- Carries two motors back to back at the end of a drone's arm. Datum: where rotor and arm axes cross; x outward, z up.
- Motor feet seat at z ±64. Each has a 48 mm pilot, 2.5 long, and four M6 screws on a 61 mm circle, at 45° to the arm, which reach 8 mm in. Three leads per motor need 7 mm ways at radius 30.5, at 0 and ±17° from x.
- The arm's socket closes the end at x = -72, a cover the end at x = 72. Both have M4 screws at y ±31, z ±59.5. The socket's register is 71.6 × 109.6 and 2.5 deep.
- Two controllers lie flat at y ±42, each 143 × 124, with M4 screws at x ±61, z ±22, which reach 6 mm in. Their wires enter from behind.
- Each rotor gives 450 N upward and 32 N m at its peak.
- Rain can enter the folded arm.
- 400 a year.

Six neighbours bolt on here, so the core is a box frame, 144 × 84 × 128 mm, with metal mainly where a thread or a force needs it. It is milled from 6061-T6. The stresses are low: the two rotors bend its inner end with 900 × 0.072 = 65 N m.

- **Decks:** 9 mm thick under the motor screws, so M6 gets its 8 mm of thread, and 4 mm along the middle.
- **Sides:** 3 mm, with ribs 6 mm thick where the controllers' screws enter. Windows of 108 × 94 pass the wires and save mass, and the controllers close them.
- **Ends:** open, with M4 threads 10 mm deep in the decks' edges. The opening fits round the socket's register with 0.2 mm a side, so thrust goes into the frame and not into the screws.

A 3 mm hole in the lower deck, near the arm, lets rain out. The socket's sleeve ends at x = -22, above the lower pilot bore, and the motor's foot is open there. Through an open bore, water would fall onto the lower motor's bearing, 7 mm below the deck's floor, and stand on its seal. So the lower bore is blind: 3 mm deep, which clears the 2.5 mm pilot by 0.5 mm and leaves 1 mm of the deck's middle as a closed floor. The rain runs along it to the hole. The upper bore goes through. The seats are masked for anodising.

The model, in build123d:

```python
"""Pod core."""

import math
from build123d import *

PITCH = {3: 0.5, 4: 0.7, 5: 0.8, 6: 1, 8: 1.25}
CORE_L, CORE_W, CORE_H = 144, 84, 128
CORE_WALL, DECK_T, RIB_Y, RIB_T = 3, 4, 16, 9
SIDE_RIB_T, SIDE_RIB_W = 6, 8  # for the controllers' threads
CORE_WINDOW = (108, 94, 12)  # length, height, corner
POD_DRAIN_X, POD_DRAIN_D = -60, 3  # for rain that enters a folded arm
END_SCREWS = [(y, z) for y in (-31, 31) for z in (-59.5, 59.5)]  # M4
END_THREAD = 10
ESC_SCREW_Z = 22
ESC_SCREWS = [(x, side * ESC_SCREW_Z) for x in (-61, 61) for side in (-1, 1)]  # M4
FOOT_PILOT = 48
LOWER_PILOT_DEEP = 3  # blind: the floor it leaves keeps rain off the lower motor's bearing
FOOT_PCD = 61
PHASE_ANGLES, PHASE_HOLE = (-17, 0, 17), 7
UNDER = (Align.CENTER, Align.CENTER, Align.MAX)


def polar(r, angle):
    return (r * math.cos(math.radians(angle)), r * math.sin(math.radians(angle)))


def facing(at, way):
    """The place at a point with its z along way."""
    return Location(Plane(at, z_dir=way))


FOOT_SCREWS = [polar(FOOT_PCD / 2, 45 + 90 * k) for k in range(4)]  # M6
PHASE_HOLES = [polar(FOOT_PCD / 2, a) for a in PHASE_ANGLES]


def bore(d, depth):
    """A hole down from each current place."""
    Cylinder(d / 2, depth, align=UNDER, mode=Mode.SUBTRACT)


def drill_depth(m, thread):
    return thread + 3 * PITCH[m]


def tap_blind(m, thread):
    """A blind thread down from each current place, with the tap drill's run-out."""
    bore(m, thread)
    bore(m - PITCH[m], drill_depth(m, thread))


def quartered(points):
    """A closed outline from its first quarter, anticlockwise: (x, y, corner radius)."""
    half = points + [(-x, y, r) for x, y, r in points[::-1]]
    return half + [(-x, -y, r) for x, y, r in half]


CORE_OUTLINE = quartered([(CORE_W / 2, CORE_H / 2, 1.5)])
SIDE_RIB = [(CORE_W / 2 - thick, ESC_SCREW_Z + side * (SIDE_RIB_W / 2 + SIDE_RIB_T - thick), 1.5) for side in (-1, 1) for thick in (SIDE_RIB_T, CORE_WALL)[::side]]
CORE_VOID = quartered([*SIDE_RIB, (CORE_W / 2 - CORE_WALL, CORE_H / 2 - RIB_T, 4), (RIB_Y, CORE_H / 2 - RIB_T, 1.5), (RIB_Y - RIB_T + DECK_T, CORE_H / 2 - DECK_T, 3)])
DECKS = [Pos(0, 0, CORE_H / 2), Rot(180, 0, 0) * Pos(0, 0, CORE_H / 2)]


def rounded_polygon(corners):
    with BuildSketch() as shape:
        Polygon(*[(x, y) for x, y, _ in corners], align=None)
        for x, y, r in corners:
            fillet(shape.vertices().sort_by_distance((x, y, 0))[0], r)
    return shape.sketch


with BuildPart() as core:
    with BuildSketch(Plane.YZ):
        add(rounded_polygon(CORE_OUTLINE))
        add(rounded_polygon(CORE_VOID), mode=Mode.SUBTRACT)
    extrude(amount=CORE_L / 2, both=True)
    with BuildSketch(Plane.XZ):
        RectangleRounded(*CORE_WINDOW)
        with Locations(*ESC_SCREWS):
            Circle(2)
    extrude(amount=CORE_W / 2, both=True, mode=Mode.SUBTRACT)
    with Locations(DECKS[0]):
        bore(FOOT_PILOT, RIB_T)
    with Locations(DECKS[1]):
        bore(FOOT_PILOT, LOWER_PILOT_DEEP)
    with Locations(*DECKS):
        with Locations(*FOOT_SCREWS):
            bore(6, RIB_T)
        with Locations(*PHASE_HOLES):
            bore(PHASE_HOLE, RIB_T)
    with Locations(DECKS[1]), Locations((POD_DRAIN_X, 0)):
        bore(POD_DRAIN_D, RIB_T)
    with Locations(*[facing((side * CORE_L / 2, y, z), (side, 0, 0)) for side in (-1, 1) for y, z in END_SCREWS]):
        tap_blind(4, END_THREAD)

result = core.part
```
